Please design the door that shuts the battery bay at the rear of a toy quadcopter. The owner opens it by fingernail at each change of cell. All sizes are from the pivot axis, which runs across the craft.

- The opening is 26 mm wide and runs from 1.4 mm above the axis to 17.1 mm below.
- Open-topped notches 1.8 mm wide, reaching 14.8 mm either side of the middle, take the pivots. A deck closes them 1 mm above the axis.
- The body's rear wall leans forward toward the bottom by 10.3°, and the door should follow it.
- The cell's upright end stands 3.7 mm ahead of the axis, from 5.7 to 14.7 mm below it. Foam presses it rearward with 1.5 N.
- A sprung catch 10 mm wide rises in the middle of the sill. Its barb reaches up to 15.2 mm below the axis, and its holding face stands 2.1 mm ahead of it.

The door must swing up past 90°. Yearly need: 300,000.

Pivots, panel and ribs can all be one ABS moulding, parted along the panel's middle plane, with no hinge pin to fit.

The panel is 1.2 mm thick and 25.5 mm wide at the top, which leaves 0.25 mm each side. It leans with the rear wall. Its lower edge ends 16.1 mm below the axis, so the catch's barb overlaps it by 0.9 mm. The 1.6 mm pivots are 29 mm long over both ends and drop into the notches from above before the deck goes on.

The cell's end is upright and the door is not. Two ribs inside, 8 mm either side of the middle, fill the wedge between them and give the cell a flat stop. They spread the foam's 1.5 N to both sides of the panel.

Outside, two small nibs stand about 1 mm proud near the lower edge, either side of the catch. A fingernail finds them while another finger presses the catch down.

The model, in FreeCAD:

```python
"""Battery door, drawn in place on the craft: origin at the craft's middle on the floor, Y rearward, Z up. The pivot axis lies at Y 31.5, Z 71."""

import FreeCAD as App
import Part
from FreeCAD import Vector

BELLY_Z = 53.0
BELLY_ROWS = [(BELLY_Z, 17.2, 30.4, 4.0), (59, 22.2, 31.5, 6.0), (76, 23.2, 34.6, 7.0)]
CELL_SIZE = (25, 42, 9)
CELL_Y = 6.8
CELL_Z = 56.3
CELL_REAR = CELL_Y + CELL_SIZE[1] / 2
CELL_TOP = CELL_Z + CELL_SIZE[2]
BAY_X = 13.2
HINGE_Y = 31.5
HINGE_Z = 71.0
HINGE_D = 1.6
DOOR_BOTTOM = 54.9
DOOR_T = 1.2
DOOR_PLAY = 0.25
DOOR_RIB_X = 8


def door_y(z):
    """The door's middle plane leans like the belly's rear wall."""
    return HINGE_Y + (z - HINGE_Z) * (BELLY_ROWS[2][2] - BELLY_ROWS[0][2]) / (BELLY_ROWS[2][0] - BELLY_ROWS[0][0])


def rib(x, points):
    """A rib DOOR_T thick, centred on x, from its (y, z) outline."""
    corners = [Vector(x - DOOR_T / 2, y, z) for y, z in points]
    return Part.Face(Part.makePolygon(corners + corners[:1])).extrude(Vector(DOOR_T, 0, 0))


half, pull = BAY_X - 0.2 - DOOR_PLAY, DOOR_BOTTOM + 3

sections = []
for z, x in ((DOOR_BOTTOM, half - 0.2), (HINGE_Z, half)):
    front, back = door_y(z) - DOOR_T / 2, door_y(z) + DOOR_T / 2
    sections.append(Part.makePolygon([
        Vector(-x, front, z), Vector(x, front, z), Vector(x, back, z), Vector(-x, back, z), Vector(-x, front, z),
    ]))
door = Part.makeLoft(sections, True)

pin_end = BAY_X + 1.3
parts = [Part.makeCylinder(HINGE_D / 2, 2 * pin_end, Vector(-pin_end, HINGE_Y, HINGE_Z), Vector(1, 0, 0))]

# Ribs inside bear flat on the cell's end
low, high = CELL_Z + 0.7, CELL_TOP - 1.3
for side in (1, -1):
    parts.append(rib(side * DOOR_RIB_X, [
        (CELL_REAR, low), (door_y(low - 0.6), low - 0.6), (door_y(high + 2), high + 2), (CELL_REAR, high),
    ]))

# Nail grips either side of the catch
for side in (1, -1):
    parts.append(rib(side * DOOR_RIB_X, [
        (door_y(DOOR_BOTTOM + 0.6), DOOR_BOTTOM + 0.6), (door_y(pull) + 1.2, DOOR_BOTTOM + 0.6), (door_y(pull + 6), pull + 6),
    ]))

for part in parts:
    door = door.fuse(part).removeSplitter()

result = door
Part.show(result)
```
